- Closes the upper part of the window in the back of a robot's column, and carries the battery board, so that the board comes out with it.
- Heights are from the underside of the column's foot, widths from the window's centre line.
- The window is 66 mm wide and ends at 228 mm. Another plate covers it up to 144 mm. The column's flat back is 96 mm wide and about 250 mm high.
- Four M4 threads in the column: ±40 mm, at 159 and 226 mm.
- The board is 60 × 76 mm, from 148 to 224 mm high. Its M3 fixing points are at ±25 mm, at 173 and 220 mm, and it needs 4 mm of air behind it.
- Load: the board and two AA cells. Dry indoor air, IP20.
- 1,000 a year.

The cover is both a lid and a board carrier, with almost no load, so a flat 2 mm DC01 sheet is enough. It is laser-cut and zinc-plated, with no bends.

It measures 92 × 95 mm, from 145 to 240 mm high. This overlaps the window by 13 mm at each side and 12 mm above, and leaves a 1 mm gap to the plate below. The corners are rounded to 4 mm.

Four 4.5 mm holes take the M4 screws. Four 4.2 mm holes take self-clinching M3 standoffs 6 mm long, which hold the board 4 mm off the steel and need no loose nuts inside the column. The 60 mm board passes the 66 mm window with 3 mm to spare at each side, so it can stay on the cover while the cells are changed.

The part in CadQuery (millimetres):

```python
"""Service cover. The door to the backup cells: the battery board comes out with it.

Drawn lying flat: heights above the underside of the column's foot run along y, and z = 0 is the face that lies on the column."""

import cadquery as cq

SHEET = 2
CLEARANCE = {2.5: 2.9, 3: 3.4, 4: 4.5, 5: 5.5, 10: 11}
CLINCH_HOLE = 4.2
REAR_W, REAR_SCREW_X, SERVICE_COVER_Z = 92, 40, (145, 240)
BASE_BOARD_Z = 186

BATTERY_BOARD_SCREWS = [(x, y) for x in (-25, 25) for y in (13, -34)]

low, high = SERVICE_COVER_Z
SERVICE_SCREWS = [(x, z) for x in (-REAR_SCREW_X, REAR_SCREW_X) for z in (low + 14, high - 14)]
STANDOFFS = [(x, BASE_BOARD_Z - y) for x, y in BATTERY_BOARD_SCREWS]

cover = (
    cq.Workplane("XY")
    .center(0, (low + high) / 2)
    .rect(REAR_W, high - low)
    .extrude(SHEET)
    .edges("|Z")
    .fillet(4)
    .faces(">Z")
    .workplane(origin=(0, 0, 0))
    .pushPoints(SERVICE_SCREWS)
    .hole(CLEARANCE[4])
    .faces(">Z")
    .workplane(origin=(0, 0, 0))
    .pushPoints(STANDOFFS)
    .hole(CLINCH_HOLE)
)

result = cover
```
